Background: a palletizing gripper hangs from its robot by a tube. A central M12 screw, entered from the robot's side, draws the tube up against this part with 35 kN.

Requirements, measured from the robot's face and the common axis:
- Robot face to ISO 9409-1-80-6-M8: a 50 mm centring recess, six M8 threads on an 80 mm circle, and an 8 mm pin hole on that circle midway between two threads.
- Tube end 24 mm below the face: 36 mm outside, 25 mm bore for 7 mm, a 3.1 mm clocking hole 5 mm deep at Y +15.2.
- M12 screw head 18 mm across and 12 mm high, on a washer 24 mm across and 2.5 mm thick. It must not touch the robot.
- The M8 screws enter from below with 16 mm washers. An air conduit stands under the +X side, and a key must still reach all six.
- Bending up to 145 N m.
- 120 a year.

The tie screw's head has to disappear between robot and tube. A 25 mm bore, 18 mm deep from the top of the centring spigot, puts the washer's seat 14 mm below the robot's face. The head then ends 3.5 mm below the spigot's top. The washer presses on 309 mm² round the 13.5 mm hole, or 113 MPa, which 6061-T6 carries.

That bore calls for a hub: 44 mm across and 12 mm high under a 12 mm rim, with a 2 mm fillet between them. A 24.9 mm spigot, 6 mm long, enters the tube, and a 3 mm dowel clocks it.

The rim is 100 mm across, so the 16 mm washers on the 80 mm circle stay on it. At 145 N m a screw takes 4 x 145,000/(6 x 80) = 1.2 kN. With the robot pin at −X, the nearest screws lie 30 degrees to each side of the conduit.

The part is turned from a slug in two chuckings and drilled on the mill.

CAD program (build123d, mm):

```python
"""Robot flange. The tie screw's head is sunk in its hub, where the robot's wrist shuts it in; z = 0 is the underside of its rim."""

import math
from build123d import *

M8 = (8, 1.25, 6.8, 9)
M12 = (12, 1.75, 10.2, 13.5)
DRILL_POINT = 140
LEAD_IN = 0.4
PIN_PRESS = 0.02
PIN_D = 3
PIN_DEEP = 6
EDGE_BREAK = 0.5
MOUTH_D = 25
SPIGOT_PLAY = 0.1
HUB_SPIGOT_L = 6
STEM_PIN_Y = 15.2
HUB_D = 44
HUB_H = 12
HUB_R = 2
TIE_BORE_D = 25
TIE_BORE_DEEP = 18
HEAD_D, HEAD_T, HEAD_PCD, HEAD_SCREWS, HEAD_SPIGOT_D, HEAD_SPIGOT_H = 100, 12, 80, 6, 49.97, 4
HEAD_PIN_D = 8
HEAD_CLOCK = 30  # no screw stands over the conduit, so a key reaches all six
SPIGOT_D = MOUTH_D - SPIGOT_PLAY
UP, DOWN = (Align.CENTER, Align.CENTER, Align.MIN), (Align.CENTER, Align.CENTER, Align.MAX)


def point_length(d):
    return d / 2 / math.tan(math.radians(DRILL_POINT / 2))


def turned(points):
    """A solid of revolution about z through (diameter, z) points."""
    with BuildPart(mode=Mode.PRIVATE) as solid:
        with BuildSketch(Plane.XZ):
            Polygon(*[(d / 2, z) for d, z in points], align=None)
        revolve(axis=Axis.Z)
    return solid.part


def drilled(d, depth, thread=0, thread_depth=0, lead_in=0):
    """A hole down from z = 0 with its drill point, and a plain thread or a lead-in at its mouth."""
    if thread:
        mouth = [(thread, 0), (thread, -thread_depth), (d, -thread_depth)]
    else:
        mouth = [(d + 2 * lead_in, 0), (d, -lead_in)] if lead_in else [(d, 0)]
    return turned([(0, 0), *mouth, (d, -depth), (0, -depth - point_length(d))])


def bored(d, depth, lead_in=LEAD_IN):
    """A flat-bottomed bore down from z = 0 with a lead-in."""
    return turned([(0, 0), (d + 2 * lead_in, 0), (d, -lead_in), (d, -depth), (0, -depth)])


def cut(tool, *places, facing=(0, 0, 1)):
    """Cuts a hole at each place, into a face that looks along facing."""
    with Locations(*[Plane(origin=p, z_dir=facing) for p in places]):
        add(tool, mode=Mode.SUBTRACT)


with BuildPart() as head:
    Cylinder(HEAD_D / 2, HEAD_T, align=UP)
    chamfer(head.edges().filter_by(GeomType.CIRCLE), EDGE_BREAK)
    Cylinder(HUB_D / 2, HUB_H, align=DOWN)
    fillet(head.edges().filter_by(GeomType.CIRCLE).group_by(Axis.Z)[1].sort_by(SortBy.RADIUS)[0], HUB_R)
    Cylinder(HEAD_SPIGOT_D / 2, HEAD_T + HEAD_SPIGOT_H, align=UP)
    Cylinder(SPIGOT_D / 2, HUB_H + HUB_SPIGOT_L, align=DOWN)
    ends = head.faces().sort_by(Axis.Z)
    chamfer([*ends[0].edges(), *ends[-1].edges()], EDGE_BREAK)
    cut(bored(TIE_BORE_D, TIE_BORE_DEEP, EDGE_BREAK), (0, 0, HEAD_T + HEAD_SPIGOT_H))
    Hole(M12[3] / 2)
    with PolarLocations(HEAD_PCD / 2, HEAD_SCREWS, HEAD_CLOCK):
        Hole(M8[3] / 2)
    cut(bored(HEAD_PIN_D - PIN_PRESS, HEAD_T), (-HEAD_PCD / 2, 0, HEAD_T))
    cut(drilled(PIN_D - PIN_PRESS, PIN_DEEP + 1, lead_in=LEAD_IN), (0, STEM_PIN_Y, -HUB_H), facing=(0, 0, -1))

result = head.part
```
